- Closes the outer upper half of a drone arm over motor and gears. Datum: x from the arm's fold axis, z from its parting plane; mm.
- Lower half: 10.4 wide at x 28; round tip of radius 6.6 about x 44.1, wall 1.0. The tip has an opening 2 wide with its upper edge at z −2.3. Two slots, 1.7 long, lie at x 35.8.
- Motor can: 7 diameter, x 17.9 to 37.9, on z 0; it gets warm.
- Rotor shaft at x 43.5, 1.46 diameter. Its upper bush, 3.6 x 1.5, has its underside at z 2.6. A gear of radius 4.7 turns below.
- Inboard neighbour ends at x 16.6. Its 1.4 mm screw at x 14 can clamp something between z 1.7 and 2.7.
- The propeller turns above z 5.6.
- Gear forces near 1 N sideways; no lift.
- 800,000 a year.

With no lift to carry, the cover needs no screw of its own. A tab 1 mm thick goes under the neighbour's screw at the inner end, and a hook snaps into the tip's opening.

The hook is 1.0 mm thick and 5.0 mm long. It must bend about 0.3 mm to enter, a strain of 1.5 × 1.0 × 0.3 / 5.0² = 1.8 %, which ABS takes for a snap that is seldom opened. Behind it 0.37 mm is left before the gear.

Two ribs hold the motor between flats 6.91 mm apart, so the 7 mm can is pinched. One rib has prongs that enter the lower half's slots and keep both halves in line beside the gears.

A boss takes the bush in a 3.55 mm pocket as a press fit. Six pairs of slots over the can and six round the tip let heat out. The part is injection moulded with a 1.15 mm wall, and one slide at the tip forms the hook.

The part in build123d (millimetres):

```python
"""Motor cover."""

import functools
import math
from bisect import bisect
from build123d import *

WALL = 1.0
DRAFT = 0.6
SKIN_DRAFT = 1.5
CLEAR_D = 1.7
ARM_L, TIP_S, TIP_R, ROOT_R = 43.5, 44.1, 6.6, 5.5
LOWER_ROWS = [(0, ROOT_R, 5.8, 1.6), (5, ROOT_R, 5.8, 1.6), (14, 5.2, 5.1, 3.6), (28, 5.2, 5.3, 3.6), (TIP_S, TIP_R, 5.5, 3.4)]  # x, half width, depth, corner
UPPER_ROWS = [(0, ROOT_R, 5.0, 3.8), (5, ROOT_R, 5.0, 3.8), (14, 5.2, 5.0, 4.2), (28, 5.2, 4.9, 4.2), (TIP_S, TIP_R, 5.1, 4.4)]
TIP_HEIGHT = UPPER_ROWS[-1][2]
SEAM_S, SEAM_GAP, SEAM_LEAN = 16.7, 0.2, 2.2
ARM_SCREW_S = 14
TAB_Z, TAB_W = 1.7, 3.8  # the motor cover's tab under the screw
VENT_S, VENT_PITCH, VENT_COUNT, VENT_W = 19.8, 2.65, 6, 1.25
VENT_SPAN_UPPER, VENT_SPAN_LOWER = (0.7, 3.9), (0.7, 3.0)
GILL_S, GILL_END_ANGLE, GILL_W, GILL_INNER, GILL_Z = (39.5, 42.6), 48, 1.35, 3.5, 2.0  # slots round the gear
COVER_WALL = 1.15
SADDLE_T = 1.1
SADDLE_S = 23.8
FORK_S = 35.8
FORK_T = 1.6
FORK_HALF_W = 4.7
FORK_L = 1.8
HOOK_W, HOOK_T, HOOK_R, HOOK_BARB, HOOK_NOSE = 1.6, 1.0, 5.47, 0.35, 0.7  # the cover's hook, concentric with the tip's wall
HOOK_Z = -2.4
HOOK_ROOT_Z = 2.6
HOOK_SLIT = 0.6
MOTOR_D, MOTOR_L, MOTOR_FACE_S, MOTOR_GRIP = 7, 20, 37.9, 0.09  # coreless 720 can, pinched from the sides by its saddles
BUSH_BORE = 1.5
BUSH_L = 1.5
BUSH_BOSS_D = 5.8
BUSH_SEAT_D = 3.55
BUSH_SEAT_L = 1.35
UPPER_BUSH_Z = TIP_HEIGHT - WALL - BUSH_L


def tan(degrees):
    return math.tan(math.radians(degrees))


def peg(x, y, root, tip, d, draft=DRAFT):
    """A round boss or core pin from height root to height tip, d across at its tip and drafted."""
    stand = Plane((x, y, root), x_dir=(1, 0, 0), z_dir=(0, 0, tip - root))
    return Solid.make_cone(d / 2 + abs(tip - root) * tan(draft), d / 2, abs(tip - root), stand)


def rib(x, y, root, tip, width, length, draft=DRAFT):
    """A rib or core from height root to height tip, width x length at its tip and drafted."""
    more = 2 * abs(tip - root) * tan(draft)
    ends = [Wire.make_rect(width + m, length + m, Plane.XY.offset(z)).moved(Pos(x, y)) for z, m in ((root, more), (tip, 0))]
    return Solid.make_loft(ends, ruled=True)


def rod(start, way, d, length):
    return Solid.make_cylinder(d / 2, length, Plane(start, z_dir=way))


def arm_section(x, half_w, high, radius, side, whole=True):
    """One half of the arm across its length: drafted flanks, round shoulders and a flat top."""
    lean = math.radians(SKIN_DRAFT)
    centre_z = high - radius
    centre_y = half_w - centre_z * math.tan(lean) - radius / math.cos(lean)
    at = lambda way, turn: (x, way * (centre_y + radius * math.cos(turn)), side * (centre_z + radius * math.sin(turn)))
    shoulder = lambda way: [at(way, turn) for turn in (lean, math.pi / 4, math.pi / 2)]
    near, far = shoulder(1), shoulder(-1)[::-1]
    edges = [Edge.make_line((x, half_w, 0), near[0]), Edge.make_three_point_arc(*near)]
    if whole:
        edges += [Edge.make_line(near[2], far[0]), Edge.make_three_point_arc(*far), Edge.make_line(far[2], (x, -half_w, 0))]
    else:
        edges += [Edge.make_line(near[2], (x, 0, side * high)), Edge.make_line((x, 0, side * high), (x, 0, 0))]
    return Wire([*edges, Edge.make_line(edges[-1] @ 1, (x, half_w, 0))])


def arm_row(x, side):
    """Half width, height and corner radius at x, eased from row to row."""
    rows = UPPER_ROWS if side > 0 else LOWER_ROWS
    k = min(bisect([row[0] for row in rows], x), len(rows) - 1)
    t = (x - rows[k - 1][0]) / (rows[k][0] - rows[k - 1][0])
    return [a + (b - a) * t * t * (3 - 2 * t) for a, b in zip(rows[k - 1][1:], rows[k][1:])]


@functools.cache
def arm_body(side, wall=0.0):
    """The upper (1) or lower (-1) half of the arm as one solid, or the room that a wall leaves in it."""
    sizes = lambda x: [size - wall for size in arm_row(x, side)]
    with BuildPart() as body:
        add(Solid.make_loft([arm_section(x, *sizes(x), side) for x in (TIP_S * k / 18 for k in range(19))]))
        for x, turn in ((0, 1), (TIP_S, -1)):
            add(Solid.revolve(Face(arm_section(x, *sizes(x), side, whole=False)), 180, Axis((x, 0, 0), (0, 0, turn))))
    return body.part


def gill(side, z=GILL_Z, width=GILL_W):
    """A slot with round ends over the shoulder of the arm's tip, across +y."""
    with BuildPart() as slot:
        with BuildSketch(Plane.XZ.offset(-GILL_INNER + 1)):
            with Locations((0, side * (z + 4))):
                SlotOverall(8, width + 0.02, rotation=90)
        extrude(amount=-6)
        with BuildSketch():
            with Locations((0, GILL_INNER + 4)):
                SlotOverall(8, width, rotation=90)
        extrude(amount=side * 8, mode=Mode.INTERSECT)
    return slot.part


@functools.cache
def arm_vents(side):
    inner, outer = VENT_SPAN_UPPER if side > 0 else VENT_SPAN_LOWER
    with BuildPart() as vents:
        with BuildSketch(Plane.XY.offset(side * 1.5)):
            with Locations((VENT_S + (VENT_COUNT - 1) * VENT_PITCH / 2, 0)), GridLocations(VENT_PITCH, inner + outer, VENT_COUNT, 2):
                SlotOverall(outer - inner, VENT_W, rotation=90)
        extrude(amount=side * 5)
        slot = gill(side)
        with Locations(*(Location((x, 0, 0), turn) for x in GILL_S for turn in (0, 180)), *(Location((TIP_S, 0, 0), way * GILL_END_ANGLE - 90) for way in (-1, 1))):
            add(slot)
    return vents.part


@functools.cache
def outboard(gap):
    """All that lies outboard of the cross seam's face, which is gap from the seam's middle and leans away from it."""
    foot, head = SEAM_S + gap, SEAM_S + gap + math.copysign(10 * tan(SEAM_LEAN), gap)
    with BuildPart() as beyond:
        with BuildSketch(Plane.XZ):
            Polygon((foot, 0), (2 * ARM_L, 0), (2 * ARM_L, 10), (head, 10), align=None)
        extrude(amount=20, both=True)
    return beyond.part


def motor_room():
    """The can's seat: round, with a flat on each side that grips it."""
    with BuildPart() as room:
        with BuildSketch(Plane.YZ.offset(MOTOR_FACE_S - MOTOR_L - 0.15)):
            Circle(MOTOR_D / 2)
            Rectangle(MOTOR_D - MOTOR_GRIP, MOTOR_D, mode=Mode.INTERSECT)
        extrude(amount=MOTOR_L + 0.2)
    return room.part


def bush_seat(z, way):
    """The pocket of a bush, from its floor at z, with a lead-in."""
    mouth = z + way * BUSH_SEAT_L
    return rod((ARM_L, 0, z), (0, 0, way), BUSH_SEAT_D, BUSH_L) + peg(ARM_L, 0, mouth, mouth - way * 0.3, BUSH_SEAT_D, 35)


HOOK_S = TIP_S + HOOK_R  # the outer face of the motor cover's hook


def hook_relief():
    """The notch in the cover's tip that leaves the hook free to bend."""
    return rib(HOOK_S + 1, 0, HOOK_Z, HOOK_ROOT_Z, 2 * HOOK_T + 2.4, HOOK_W + 2 * HOOK_SLIT)


high, jaw = TIP_HEIGHT + 1, (MOTOR_D - MOTOR_GRIP) / 2
with BuildPart() as fittings:
    add([rib(SADDLE_S, 0, high, 0, SADDLE_T, 2 * TIP_R), rib(FORK_S, 0, high, 0, FORK_T, 2 * TIP_R)])
    add(rib(SEAM_S + 0.5, 0, high, TAB_Z, 1.4, 2 * TIP_R))
    add([peg(ARM_L, 0, high, UPPER_BUSH_Z + BUSH_L - BUSH_SEAT_L, BUSH_BOSS_D), rib(HOOK_S, 0, high, HOOK_ROOT_Z, 2 * HOOK_T + 1, HOOK_W + 0.02)])
    add(motor_room(), mode=Mode.SUBTRACT)
    add(arm_body(1, WALL / 2), mode=Mode.INTERSECT)
with BuildPart() as cover:
    add(arm_body(1))
    add([arm_body(1, COVER_WALL), arm_vents(1)], mode=Mode.SUBTRACT)
    add(fittings.part)
    add(outboard(SEAM_GAP / 2), mode=Mode.INTERSECT)
    add(hook_relief(), mode=Mode.SUBTRACT)
    with BuildSketch(Plane.XY.offset(TAB_Z)):
        with Locations((ARM_SCREW_S, 0)):
            Circle(TAB_W / 2)
            Rectangle(SEAM_S + 0.8 - ARM_SCREW_S, TAB_W, align=(Align.MIN, Align.CENTER))
            Circle(CLEAR_D / 2, mode=Mode.SUBTRACT)
    extrude(amount=WALL)
    with BuildPart():
        with BuildSketch(Plane.XZ):
            back, barb, end, root, blend = HOOK_S - HOOK_T, HOOK_S + HOOK_BARB, HOOK_Z - HOOK_NOSE, HOOK_ROOT_Z, 0.25
            Polygon((HOOK_S, root - blend), (HOOK_S + blend, root), (back - 0.06 - blend, root), (back - 0.06, root - blend), (back, HOOK_Z), (back + 0.2, end),
                    (HOOK_S - 0.1, end), (barb, HOOK_Z - 0.1), (barb, HOOK_Z), (HOOK_S, HOOK_Z), align=None)
        revolve(axis=Axis((TIP_S, 0, 0), (0, 0, 1)))
        with Locations((HOOK_S, 0)):
            Box(6, HOOK_W, 20, mode=Mode.INTERSECT)
    with BuildPart() as prongs:
        with BuildSketch():
            with Locations((FORK_S, 0)), GridLocations(0, FORK_HALF_W + jaw, 1, 2):
                Rectangle(FORK_T, FORK_HALF_W - jaw)
        extrude(amount=-FORK_L)
        chamfer(prongs.edges().group_by(Axis.Z)[0], 0.3)
    add([bush_seat(UPPER_BUSH_Z + BUSH_L, -1), rod((ARM_L, 0, UPPER_BUSH_Z), (0, 0, 1), BUSH_BORE + 0.5, high)], mode=Mode.SUBTRACT)

result = cover.part
```
